- Front cover over one fuse of a 690 V switch. It keeps fingers out, shows the fuse, lets it be probed and comes off by hand, but only when the switch is off.
- Datum: x across from the pole's centre, y up and z forward from the rotor axis.
- Pole pitch 23.5 mm. Fuse 92 mm high, reaching z 60.5, up to 7.5 W.
- Chamber walls end at z 69.5 within y ±35, and at 66.7 beyond ±38.
- Housing top and bottom at y ±46.2; rails outside at ±48.6; terminal shrouds behind, up to z 23.
- Interlock teeth, 4 x 2 mm, reach y 48.2 at z 28.5 and y -48.2 at z 27.5. At on they shift 3 mm sideways, the upper from x -1.5 to 1.5, the lower from 1.5 to -1.5.
- Ridges 1.2 mm high with 40 degree flanks: x -9.75, y ±38, z 55.5.
- Clear polycarbonate window, 18.6 x 25.8 mm, flange 31 mm high.
- Probe points at y ±22.
- Labels with tongues at y ±32.4. The chamber wall on the ridges' side has a 2 mm hole for a sealing wire at y 0, z 66.
- 60,000 a year.

The interlock teeth sit far back, so the cover has two legs that reach along the housing to z 23.2. Each leg has a bayonet slot. A 4.8 mm entry lets the tooth in, and then the slot widens to 7.8 mm. At on the tooth moves 3 mm aside, so that 2.6 mm of its width stands in front of solid plastic, and both legs are bolted. The rails keep the legs from being bent outward off the teeth.

At off, two catches hold the cover. They are 1.6 mm thick where they leave the rim and spring about 0.9 mm over the ridges, a strain of 1.5 x 1.6 x 0.9 / 13² = 1.3%. Polycarbonate bears that repeatedly, where a stiff glass-filled plastic would have little margin, and the window can be welded to it.

The rim steps to follow the chamber walls. The probe holes are plain 5 mm holes. A 1.2 mm bar across each would leave two gaps of (5 - 1.2) / 2 = 1.9 mm, and the usual 2 mm probe tip would not pass them to reach the fuse, 14.5 mm behind the front. No bar is needed against fingers: a 5 mm hole by itself keeps out a 12 mm finger. Three slots of 12 x 2 mm in each leg let air rise past the fuse.

The cover is injection moulded, with slides for the slots in the legs and the catches' windows.

The model, in CadQuery:

```python
"""Fuse cover."""

import cadquery as cq

DRAFT, WALL, PLAY = 0.6, 2, 0.2
CORNER, ROOT = WALL / 2, WALL / 4  # inside radius between walls, and extra depth that takes the front's openings through it
PITCH, HALF_HEIGHT, FRONT = 23.5, 50, 75
POLE_TOP = 46.2
WALL_FRONT, RIM_BACK, RIM_STEP = 69.5, 67, 35
SHROUD_FRONT = 23
WINDOW_WIDTH, WINDOW_HEIGHT, WINDOW_FLANGE = 19, 26, 31
PROBE_Y, PROBE_R, BAND_Y, BAND_HEIGHT = 22, 2.5, 32.4, 7.5
TROUGH_END, VENTS, VENT_SIZE, SEAL_X, SEAL_R = 60, (49, 53, 57), (12, 2), 71.3, 0.8
CATCH_X = 55.5
CATCH_Y = 38
CATCH_WIDTH = 4.5
SLIDE_X = 26.5
SLIDE = 3
SLIDE_TRAVEL = 3
TOOTH_WIDTH = 4
REBATE = 1
TOOTH_X = {side: SLIDE_X + (SLIDE + side * REBATE) / 2 for side in (1, -1)}  # the lower slide lies turned over


def level(z):
    return cq.Workplane("XY", origin=(0, 0, z))


def paired(points):
    """The points, followed by their mirror images in the X axis."""
    return [*points, *((x, -y) for x, y in reversed(points))]


def paired_spans(z, x0, x1, y0, y1):
    """A rectangle at height z and its mirror image in the X axis."""
    centre = ((x0 + x1) / 2, (y0 + y1) / 2)
    return level(z).pushPoints(paired([centre])).rect(x1 - x0, y1 - y0)


COVER_HALF = PITCH / 2 - PLAY
LEG_EDGE = WALL + PLAY - PITCH / 2


def cover_body():
    return (
        level(RIM_BACK)
        .rect(2 * COVER_HALF, 2 * HALF_HEIGHT)
        .extrude(FRONT - RIM_BACK, taper=DRAFT)
        .faces(">Z")
        .edges()
        .fillet(0.5)
    )


def leg_openings(side):
    """Vents, and the bayonet slot for an interlock slide's tooth."""
    width = TOOTH_WIDTH + 4 * PLAY
    depth = -side * 6
    return (
        cq.Workplane("XZ", origin=(0, side * (POLE_TOP - 1), 0))
        .pushPoints([(0, x) for x in VENTS])
        .slot2D(*VENT_SIZE)
        .extrude(depth)
        .moveTo(-side * SLIDE_TRAVEL / 2, (SHROUD_FRONT + TOOTH_X[side]) / 2)
        .rect(width, TOOTH_X[side] - SHROUD_FRONT)
        .extrude(depth)
        .moveTo(0, TOOTH_X[side])
        .rect(width + SLIDE_TRAVEL, SLIDE + PLAY)
        .extrude(depth)
    )


def catch_windows():
    return (
        cq.Workplane("YZ", origin=(LEG_EDGE + WALL, 0, 0))
        .pushPoints([(CATCH_Y, CATCH_X), (-CATCH_Y, CATCH_X)])
        .rect(CATCH_WIDTH + 0.8, 3.3)
        .extrude(-PITCH)
    )


cavity = (
    level(RIM_BACK)
    .placeSketch(cq.Sketch().rect(2 * -LEG_EDGE, 2 * (POLE_TOP - 0.1)).vertices().fillet(CORNER + 0.3))
    .extrude(FRONT - WALL - RIM_BACK, taper=DRAFT)
    .faces(">Z")
    .edges()
    .fillet(CORNER)
)
cover = cover_body().cut(cavity)

# flat seat for the window's flange
seat = level(RIM_BACK).rect(2 * -LEG_EDGE, WINDOW_FLANGE + 1).extrude(FRONT - WALL - RIM_BACK, taper=DRAFT)
cover = cover.cut(seat)

rim_step = (
    cq.Workplane("YZ")
    .polyline([
        (-RIM_STEP - 3.2, RIM_BACK),
        (RIM_STEP + 3.2, RIM_BACK),
        (RIM_STEP + 0.5, WALL_FRONT),
        (-RIM_STEP - 0.5, WALL_FRONT),
    ])
    .close()
    .extrude(PITCH, both=True)
)
cover = cover.cut(rim_step)

legs = paired_spans(RIM_BACK, LEG_EDGE, COVER_HALF, POLE_TOP - 0.1, HALF_HEIGHT).extrude(
    SHROUD_FRONT + PLAY - RIM_BACK, taper=DRAFT
)
cover = cover.union(legs)

# troughs in the legs
troughs = paired_spans(SHROUD_FRONT, -PITCH, 8.5, HALF_HEIGHT - WALL, HALF_HEIGHT + 1).extrude(
    TROUGH_END - SHROUD_FRONT, taper=DRAFT
)
cover = cover.cut(troughs)

leg_bevels = (
    cq.Workplane("YZ")
    .polyline([(48.1, SHROUD_FRONT), (HALF_HEIGHT, SHROUD_FRONT), (HALF_HEIGHT, 38)])
    .close()
    .extrude(PITCH, both=True)
    .mirror("XZ", union=True)
)
cover = cover.cut(leg_bevels)

for side in (1, -1):
    cover = cover.cut(leg_openings(side))

# two catches snap over the side wall's ridges
catches = paired_spans(
    FRONT - WALL, LEG_EDGE - 0.1, LEG_EDGE + 1.6, CATCH_Y - CATCH_WIDTH, CATCH_Y + CATCH_WIDTH
).extrude(CATCH_X - 4 - FRONT + WALL, taper=DRAFT)
cover = cover.union(catches).cut(catch_windows())

# label seats
label_seats = level(FRONT).pushPoints(paired([(0, BAND_Y)])).rect(PITCH, BAND_HEIGHT).extrude(-0.6)
cover = cover.cut(label_seats)

# probe holes, window and slots for the labels' tongues
depth = -WALL - ROOT
probe_holes = level(FRONT).pushPoints(paired([(0, PROBE_Y)])).circle(PROBE_R).extrude(depth)
window = level(FRONT).rect(WINDOW_WIDTH - PLAY, WINDOW_HEIGHT).extrude(depth)
tongue_slots = (
    level(FRONT)
    .center(0, 0.5 - BAND_HEIGHT / 2)
    .rarray(15, 2 * BAND_Y, 2, 2)
    .rect(3, 1)
    .extrude(depth)
)
cover = cover.cut(probe_holes).cut(window).cut(tongue_slots)

# hole for a sealing wire
seal_hole = cq.Workplane("YZ").moveTo(0, SEAL_X).circle(SEAL_R).extrude(-PITCH)
cover = cover.cut(seal_hole)

result = cover
```
